A sealed battery charger of 0.5 kg, 106 mm wide, 36 mm deep and 104 mm high, has to hang inside the sheet-steel equipment box of a workshop trolley. It has an M4 thread in each narrow side, 25 mm below its top and 12 mm from its back, and the box's 2.5 mm wall has two 5.5 mm holes, 64 mm apart and level with those threads, through which M5 x 8 screws come from outside. The charger's back must stand 10 mm off the wall's inner face, and nobody can reach behind the part with a spanner once it is in the box; 400 a year.

The charger is held by its sides and the wall is behind it, so the bracket is a channel: a web on the wall and two cheeks that take the charger between them. It is laser-cut from 2.5 mm S235 and folded twice, with 107 mm between the cheeks. A gap of 106 mm, the charger's own width, would leave it no play, and a powder coat of about 0.08 mm on each cheek would make that gap some 0.16 mm too narrow, before any error in the folds. The extra 1 mm leaves 0.84 mm for the folds once the coat is on; the M4 screws then draw the cheeks in against the charger.

The web carries two pressed-in M5 clinch nuts, so the wall screws need no spanner inside. The charger's back stands 7.5 mm off the web, and the screw ends reach only 3 mm past it, so they can't touch the housing.

The cheeks are 32 mm deep. Their 4.5 mm holes lie 22 mm from the wall, which meets the charger's threads with almost 8 mm of sheet beyond. The bracket is 50 mm high and holds only the upper part of the charger. The lower half stays free.

The 6.4 mm holes for the clinch nuts are drilled, because the nuts want a clean edge, and masked when the bracket is powder coated.

The part in CadQuery (millimetres):

```python
"""Charger bracket."""

import cadquery as cq

CLEAR = {4: 4.5, 5: 5.5, 6: 6.6, 8: 9, 10: 11, 12: 13.5}  # clearance holes
CLINCH = {4: 5.4, 5: 6.4, 6: 8.7}  # holes for self-clinching nuts
BOX_T = 2.5
BRACKET_H = 50
BRACKET_PITCH = 64
CHEEK = 32
CHARGER = (106, 36, 104)  # width, depth and height
GAP = CHARGER[0] + 1  # between the cheeks, with play for the powder coat and the folds


def channel(width, radius):
    """A block as wide as given, rounded along its two upright edges at y = 0."""
    return (
        cq.Workplane("XY")
        .box(width, CHEEK, BRACKET_H, centered=(True, False, True))
        .edges("|Z and <Y")
        .fillet(radius)
    )


# the inside radius of the folds is the sheet's thickness
bracket = channel(GAP + 2 * BOX_T, 2 * BOX_T).cut(
    channel(GAP, BOX_T).translate((0, BOX_T, 0))
)

nut_holes = (
    cq.Workplane("XZ")
    .rarray(BRACKET_PITCH, 1, 2, 1)
    .circle(CLINCH[5] / 2)
    .extrude(CHEEK, both=True)
)
cheek_holes = (
    cq.Workplane("YZ")
    .center(CHEEK - 10, 0)
    .circle(CLEAR[4] / 2)
    .extrude(CHARGER[0], both=True)
)

result = bracket.cut(nut_holes).cut(cheek_holes)
```
